A control box of about 5 kg sits above the battery case of a tracked vehicle. Design the piece between them: roof for the one, seat for the other. Datum: the box's centre; x rearward, y right.

The box's floor is 310 × 244 mm, held by four M6 screws from above at x = ±120, y = ±106. A cable gland with a 24 mm hexagon nut comes down through its floor at x = -92, y = 66.

The case below is 326 mm wide and runs from x = -175 to 62, welded shut but for a door in its rear, through which the battery slides in. A cross tube, 63.5 mm wide and level with the case's top, passes under at x = -8.75. Gearboxes stand on both sides from x = 77 rearward, with inner ends at y = ±164.

It works in rain and vibration, and with the battery in, no tool reaches the case's roof from below. One per vehicle, 200 a year.

A flat plate does both jobs. I cut it by laser from 2.66 mm S235 and weld it to the case and the cross tube, which supports it near the box's centre.

Its outline follows what lies around it. It is 326 mm wide over the case and stays so until x = 65, just past the case's rear. Then it narrows over 30 mm to the box's own 244 mm, where it has 42 mm to each gearbox. It ends flush with the box at x = 155, so the rear part is a light overhang.

Two of the screws come down into the case, where no spanner reaches while the battery is in. The four holes are therefore 8.7 mm, for self-clinching M6 nuts pressed in from below before welding. The leads' hole is 34 mm, so that the gland's nut, 27.7 mm over its corners, passes through. A ring of sealant between box and plate closes it.

The part in build123d (millimetres):

```python
"""Deck. Roof of the battery case and seat of the control box. A bead of sealant rings the leads' hole under the box; it isn't drawn"""

from build123d import *

LEFT, RIGHT = SIDES = (-1, 1)
PLATE_THIN = 2.66
CLINCH = {4: (5.4, 7.9, 2), 6: (8.7, 11, 4)}  # shank, body, height
CASE_FRONT = 140
CASE_L = 240
BATTERY_CASE_W = 326
BOX_L = 310
BOX_W = 244
BOX_X = 315
BOX_SCREWS = [(a * 120, b * 106) for a in SIDES for b in SIDES]
FLOOR_GLAND_AT, DECK_HOLE_D = (-92, 66), 34


def outline(corners, plane=Plane.XY):
    """A closed outline through (u, v) or (u, v, corner radius)."""
    with BuildSketch(plane) as sketch:
        Polygon(*[c[:2] for c in corners], align=None)
        for corner in (c for c in corners if len(c) > 2):
            fillet(sketch.vertices().sort_by_distance((*corner[:2], 0))[0], corner[2])
    return sketch.sketch


front, step, rear = CASE_FRONT - BOX_X, CASE_FRONT + CASE_L - BOX_X, BOX_L / 2
half = [(front, BATTERY_CASE_W / 2, 3), (step, BATTERY_CASE_W / 2, 3), (step + 30, BOX_W / 2, 10), (rear, BOX_W / 2, 10)]
with BuildPart() as deck:
    extrude(outline([(x, -y, r) for x, y, r in half] + half[::-1]), PLATE_THIN)
    with Locations(*BOX_SCREWS):
        Hole(CLINCH[6][0] / 2)
    with Locations(FLOOR_GLAND_AT):
        Hole(DECK_HOLE_D / 2)

result = deck.part
```
